- Swinging arm and gear case of a robot vacuum's right drive wheel. A separate lid closes its outboard side and carries the outer end of the pivot.
- Datum: the pivot axis, on the gear side of the motor's plate.
- Motor on the pivot, inboard: 24.4 mm across, 6.4 mm boss, two M3 holes 17 mm apart.
- Axle 56 mm behind the pivot, in a bush 8 mm across and 3 mm long. Gear pins of 2 mm at 18.0 and 38.0 mm, both 8.55 mm above that line. The gears have 16.2 mm tip radius and reach 14.4 mm outboard.
- The 70 mm tyre runs 4 to 20 mm inboard.
- The pivot bears in a 27.8 mm arc, 21.4 to 24 mm inboard.
- A spring pulls with up to 8 N at 42 mm from the pivot, 113 degrees up from the axle line and 13.1 mm outboard. A slot in the wheel housing's roof, 30 to 32 mm above the pivot and from 2.3 mm inboard to 14.9 mm outboard, guides the arm.
- Raised, the arm slopes 7 degrees down to the axle and bears on a rib of the housing, about 40 mm behind the pivot. It drops 32 degrees from there, until the spring's lever meets the rear end of the slot.
- Wheel load 19 N; hair and dust.
- 100,000 a year.

The gears need a closed box, the wheel needs an arm and the motor needs a pivot. One ABS moulding does all three, so no joint lies between the inner pivot bearing and the axle's first bush.

The outline is a belt round the four axes, with 18.7 mm radius at the gears and 14 mm at the pivot. It has 1.6 mm walls and a 2 mm plate, and is 14.6 mm deep inside. That leaves about 0.8 mm round the gear tips.

A tube surrounds the motor and turns in the bearing arc. It is 27.6 mm across at the plate, and its draft brings it to 27.2 mm in the arc, which leaves 0.6 mm of play. The motor therefore stays on the pivot and adds little to the swinging weight. The tube reaches 25 mm inboard, past the bearing.

The outline has 0.6 degrees of draft, as the tube has. Its pivot end is therefore 27.65 mm across at the plate, where the tube starts at 27.64 mm. A draft of 1 degree would bring the pivot end to 27.42 mm there, and the tube's root would be an undercut, with a 0.11 mm ledge that catches in the mould.

The spring lever is 4.2 mm thick and as deep as the case. Spring pull bends it to about 5 MPa. Its faces also run in the slot with 0.3 mm play each way, which keeps the wheel from shifting sideways.

The bush is pressed in from the wheel side against a lip. Spacers carry the pins, and four lugs take the lid's screws.

CAD program (build123d, mm):

```python
"""Right arm case. The origin is the datum; +x runs to the axle, -y is up and +z is outboard."""

import math
from build123d import *

WALL, THIN, DRAFT = 2, 1.6, 0.6
TIGHT = 0.04
SEAM = 0.2
LUG_D = 5
SMALL_PILOT_D = 1.75
MODULE = 0.7
PINION_TEETH = 12
WHEEL_TEETH = 45
CENTRES = MODULE * (PINION_TEETH + WHEEL_TEETH) / 2
LAYER = 4.5
FIRST_LAYER = 1
CASE_R, DEEP, SHALLOW = 18.7, 14.6, 10.1
PIN_D, PIN_SEAT, PINS = 2, 1.97, {DEEP: (16, (-1.1, -0.3)), SHALLOW: (12, (-0.8,))}  # length of the pins, and where each starts
MOUNT = (2, 6.4, 17, 3)
SHAFT_D = 5
BUSH_D = 8
BUSH_H = 3
SEAT_H = 4
BUSH_BOSS_D = 11.5
WHEEL_MOTOR = (24.4, 30.8)
ARM_L = 56
ARM_TILT = 7
ARM_DROP = 32
TUBE_R = 14
TUBE_L = 25
ARM_RUN = (ARM_L - CENTRES) / 2
ARM_RISE = math.sqrt(CENTRES**2 - ARM_RUN**2)
ARM_AXES = [(0, 0), (ARM_RUN, ARM_RISE), (ARM_L - ARM_RUN, ARM_RISE), (ARM_L, 0)]
ARM_LUGS = [(28, 29), (28, -18.2), (74, 10), (-12, -10)]
LEVER_L, LEVER_T, EYE_R = 42, 4.2, 3.4


def polar(r, angle, about=(0, 0)):
    return about[0] + r * math.cos(math.radians(angle)), about[1] + r * math.sin(math.radians(angle))


def rect(x0, x1, y0, y1, r=0, grow=0):
    w, h = abs(x1 - x0) + 2 * grow, abs(y1 - y0) + 2 * grow
    with BuildSketch() as sketch:
        with Locations(((x0 + x1) / 2, (y0 + y1) / 2)):
            RectangleRounded(w, h, r) if r else Rectangle(w, h)
    return sketch.sketch


def tile(w, h, at=(0, 0), r=0, turn=0):
    return Pos(*at) * Rot(0, 0, turn) * rect(-w / 2, w / 2, -h / 2, h / 2, r)


def discs(d, *points):
    with BuildSketch() as sketch:
        Circle(d / 2)
    return [Pos(*p) * sketch.sketch for p in points or [(0, 0)]]


def disc(d, at=(0, 0)):
    return discs(d, at)[0]


def hull(*circles):
    """The outline of a belt round circles (x, y, r), given in their order round it."""
    if sum(a[0] * b[1] - b[0] * a[1] for a, b in zip(circles, [*circles[1:], circles[0]])) < 0:
        circles = circles[::-1]
    pairs = list(zip(circles, [*circles[1:], circles[0]]))
    normals = [math.degrees(math.atan2(b[1] - a[1], b[0] - a[0]) - math.acos((a[2] - b[2]) / math.dist(a[:2], b[:2]))) for a, b in pairs]
    with BuildSketch() as sketch:
        with BuildLine():
            for k, (a, b) in enumerate(pairs):
                middle = normals[k - 1] + (normals[k] - normals[k - 1]) % 360 / 2
                ThreePointArc(*(polar(a[2], n, a) for n in (normals[k - 1], middle, normals[k])))
                Line(polar(a[2], normals[k], a), polar(b[2], normals[k], b))
        make_face()
    return sketch.sketch


def prisms(sketches, z0, z1, draft=None, on=Plane.XY, r=0):
    """Extrusions from z0 to z1 that narrow by the draft on their way; walls to 3 mm go without. r rounds their far end."""
    height, solids = abs(z1 - z0), []
    taper = (DRAFT if height > 3.01 else 0) if draft is None else draft
    for sketch in sketches if isinstance(sketches, list) else [sketches]:
        for face in sketch.faces():
            solid = extrude(face if face.normal_at().Z > 0 else -face, height, taper=taper, mode=Mode.PRIVATE).solid()
            if r:
                solid = solid.fillet(r, solid.edges().group_by(Axis.Z)[-1])
            solids.append(on.location * Pos(0, 0, z0) * (solid if z1 > z0 else solid.mirror(Plane.XY)))
    return solids


def prism(*sizes, **options):
    return prisms(*sizes, **options)[0]


def pad(*sizes, **options):
    add(prisms(*sizes, **options))


def pocket(*sizes, **options):
    add(prisms(*sizes, **options), mode=Mode.SUBTRACT)


def holes(d, points, z0, z1, on=Plane.XY):
    pocket(discs(d, *points), z0, z1, 0, on)


def pilots(d, points, mouth, end):
    """Cored holes with draft, d across at half their depth."""
    pocket(discs(d + abs(end - mouth) * math.tan(math.radians(DRAFT)), *points), mouth, end, DRAFT)


def handed(points, side):
    return [(x, side * y) for x, y in points]


def layer(k):
    return FIRST_LAYER + k * LAYER


def motor_holes(axes, mount):
    """The motor's two screws stand square to the first pair of gears."""
    toward = math.degrees(math.atan2(axes[1][1] - axes[0][1], axes[1][0] - axes[0][0]))
    return [polar(mount[2] / 2, toward + a, axes[0]) for a in (90, -90)]


def motor_side(axes, depth, pin_hole, mount=MOUNT, on=Plane.XY):
    """Spacers and holes of the plate that carries the motor; each gear pin is shut in between two blind holes."""
    loose = pin_hole > PIN_D
    for k, (at, start) in enumerate(zip(axes[1:-1], PINS[depth][1])):
        pad(disc(5.2, at), 0, layer(k) - SEAM, on=on)
        pocket(disc(pin_hole + 0.06 * loose, at), layer(k) - SEAM, start - 0.1 * loose, DRAFT * loose, on)
    pocket([disc(mount[1] + 0.1, axes[0]), *discs(mount[3] + SEAM, *motor_holes(axes, mount))], -WALL, 0, on=on)


def seat_mouth(at, mouth, way):
    pocket(disc(BUSH_D + 0.6, at), mouth, mouth + way * 0.6, 30)


def bush_seat(at, inner, outer):
    """The bush goes in at the lower end and stops on a lip; the gear or hub behind it keeps it there."""
    mouth = min(inner, outer)
    pad(disc(BUSH_BOSS_D, at), inner, outer)
    holes(SHAFT_D + 1, [at], inner, outer)
    holes(BUSH_D - TIGHT, [at], mouth, mouth + BUSH_H)
    seat_mouth(at, mouth, 1)


def open_case(circles, lugs, axes, depth, mount=MOUNT, flanged=False):
    """A case with the motor on its back, open toward its lid."""
    pad([hull(*circles), *discs(LUG_D, *lugs)], *((-WALL, depth) if flanged else (depth, -WALL)), DRAFT)  # more would make the tube's root an undercut
    pocket(hull(*[(x, y, r - THIN) for x, y, r in circles]), depth, 0, r=THIN / 2)
    pilots(SMALL_PILOT_D, lugs, depth, depth - 6)
    motor_side(axes, depth, PIN_SEAT, mount)
    bush_seat(axes[-1], 0, -SEAT_H)
    away = math.degrees(math.atan2(axes[-1][1] - axes[-2][1], axes[-1][0] - axes[-2][0]))
    pad(tile(2, 6, polar(5.3, away, axes[-1]), turn=away), 0, layer(len(axes) - 2) - SEAM)  # thrust rib


LEVER_ANGLE = 90 + ARM_TILT + ARM_DROP / 2


def arm_circles(side):
    return [(x, y, CASE_R if x else TUBE_R) for x, y in handed(ARM_AXES, side)]


side = -1

eye = polar(LEVER_L, side * LEVER_ANGLE)
with BuildPart() as case:
    pad(tile(LEVER_L - 14, LEVER_T, polar((LEVER_L + 10) / 2, side * LEVER_ANGLE), turn=side * LEVER_ANGLE), DEEP, -WALL)
    open_case(arm_circles(side), handed(ARM_LUGS, side), handed(ARM_AXES, side), DEEP)
    pad(disc(2 * EYE_R, eye), DEEP, DEEP - 3)
    holes(2, [eye], DEEP - 3, DEEP)
    add(prism(disc(2 * TUBE_R - 0.36), -WALL, -TUBE_L) - prism(disc(WHEEL_MOTOR[0] + 0.8), -TUBE_L, -WALL, r=0.7))

result = case.part
```
